We need the piece between a small robot's last reducer and its gripper, 400 a year. Datum: the reducer's output face, z = 0, with z toward the gripper.

The output ring is Ø53, with eight M3 threads 7 deep on Ø43, the first 22.5° from +x. Its mouth is Ø24 and 3 deep, and grease must not escape there. Inside, a Ø34 disc turns up to z = −4, a Ø14 shaft up to −3.5 and a Ø5.5 screw head up to −1.5.

Grippers bring four M5 screws on Ø31.5 at 45°, a Ø5 pin on the same circle at 180°, and a Ø20 boss up to 4 long. A sighting block sits toward +x with its back 26.6 from the axis. It is held by two M2 screws 5.2 apart at z = 3.5, reaching 3 deep. It ends at z = 6.5 and must stay below the gripper's face.

Load: 3 kg, and 6.4 Nm about the axis. Dust and splashes.

Gripper changes wear the threads and the centring recess, so I choose C45, turned from bar and blackened. Recess, pin hole and bolt circle are cut in one set-up, which keeps them true to each other.

The disc is Ø54 and 7 thick: 0.5 above the sighting block, with 7 mm of M5 thread. The recess is Ø20 H7 and 5 deep. Eight M3 heads sit in counterbores 3.4 deep, so the face stays flat. At 6.4 Nm each screw sees 6.4 / (8 × 0.0215) = 37 N sideways.

A Ø23.97 spigot, 3.5 long, centres the flange and stops 0.5 short of the turning disc. A Ø16 hollow in its end clears the screw head by 0.5 and leaves a 3 mm web under the recess. The M5 and pin holes go right through, so the O-ring groove is on the spigot, inside them. Its 0.8 gap squeezes a 1 mm cord by a fifth. A flat at 26.6 takes the sighting block.

CAD program (CadQuery, mm):

```python
"""Tool flange."""

import math
import cadquery as cq

LEAD_IN = 0.5
PITCH = {2: 0.4, 3: 0.5, 4: 0.7, 5: 0.8, 6: 1, 12: 1}
CLEARANCE = {2: 2.4, 3: 3.4, 4: 4.5, 5: 5.5, 6: 6.6, 8: 9}

GEAR_CIRCLE = (43, 8)  # bolt circle and screws of the inner ring
SPIGOT_GROOVE = (22.4, 1.4)
TOOL_D, TOOL_T, TOOL_FLAT, TOOL_SPIGOT = 54, 7, 26.6, (24, 3.5)
TOOL_CIRCLE, TOOL_RECESS, TOOL_DOWEL = (31.5, 4), (20, 5), 5  # ISO 9409-1-31.5-4-M5
MARK_HOLES = [(-2.6, 0), (2.6, 0)]
SLIP = 0.03
TOOL_SINK = 3.4

# Turned body: (radius, height) corners, with the spigot's groove and the recesses
flange_r = TOOL_D / 2
spigot_r = (TOOL_SPIGOT[0] - SLIP) / 2
groove_r = SPIGOT_GROOVE[0] / 2
recess_r = TOOL_RECESS[0] / 2
spigot_end = -TOOL_SPIGOT[1]

flange = (
    cq.Workplane("XZ")
    .polyline([
        (0, spigot_end + 2.5),
        (8, spigot_end + 2.5),
        (8, spigot_end),
        (spigot_r - LEAD_IN, spigot_end),
        (spigot_r, spigot_end + LEAD_IN),
        (spigot_r, -SPIGOT_GROOVE[1]),
        (groove_r, -SPIGOT_GROOVE[1]),
        (groove_r, 0),
        (flange_r - LEAD_IN, 0),
        (flange_r, LEAD_IN),
        (flange_r, TOOL_T - LEAD_IN),
        (flange_r - LEAD_IN, TOOL_T),
        (recess_r + LEAD_IN, TOOL_T),
        (recess_r, TOOL_T - LEAD_IN),
        (recess_r, TOOL_T - TOOL_RECESS[1]),
        (0, TOOL_T - TOOL_RECESS[1]),
    ])
    .close()
    .revolve(360, (0, 0), (0, 1))
)

# Flat on the rim
flange = flange.cut(
    cq.Workplane("XY", origin=(TOOL_FLAT, 0, -0.5))
    .box(9, 24, TOOL_T + 1, centered=(False, True, False))
)

# Gear screws, tool screws and dowel
flange = (
    flange
    .faces(">Z").workplane(origin=(0, 0, 0))
    .polarArray(GEAR_CIRCLE[0] / 2, 180 / GEAR_CIRCLE[1], 360, GEAR_CIRCLE[1])
    .cboreHole(CLEARANCE[3], 6, TOOL_SINK)
    .faces(">Z").workplane(origin=(0, 0, 0))
    .polarArray(TOOL_CIRCLE[0] / 2, 180 / TOOL_CIRCLE[1], 360, TOOL_CIRCLE[1])
    .hole(5)
    .faces(">Z").workplane(origin=(0, 0, 0))
    .pushPoints([(-TOOL_CIRCLE[0] / 2, 0)])
    .hole(TOOL_DOWEL)
)

# Tapped holes in the flat, each with its tap drill's end
drill_r = (2 - PITCH[2]) / 2
drill_depth = 4 + 2 * PITCH[2]
mark_hole = (
    cq.Workplane("XY", origin=(TOOL_FLAT, 0, TOOL_T / 2))
    .polyline([
        (0, 0),
        (0, 1),
        (-4, 1),
        (-4, drill_r),
        (-drill_depth, drill_r),
        (-drill_depth - drill_r * math.tan(math.radians(20)), 0),
    ])
    .close()
    .revolve(360, (0, 0), (1, 0))
)
for y, z in MARK_HOLES:
    flange = flange.cut(mark_hole.translate((0, y, z)))

result = flange
```
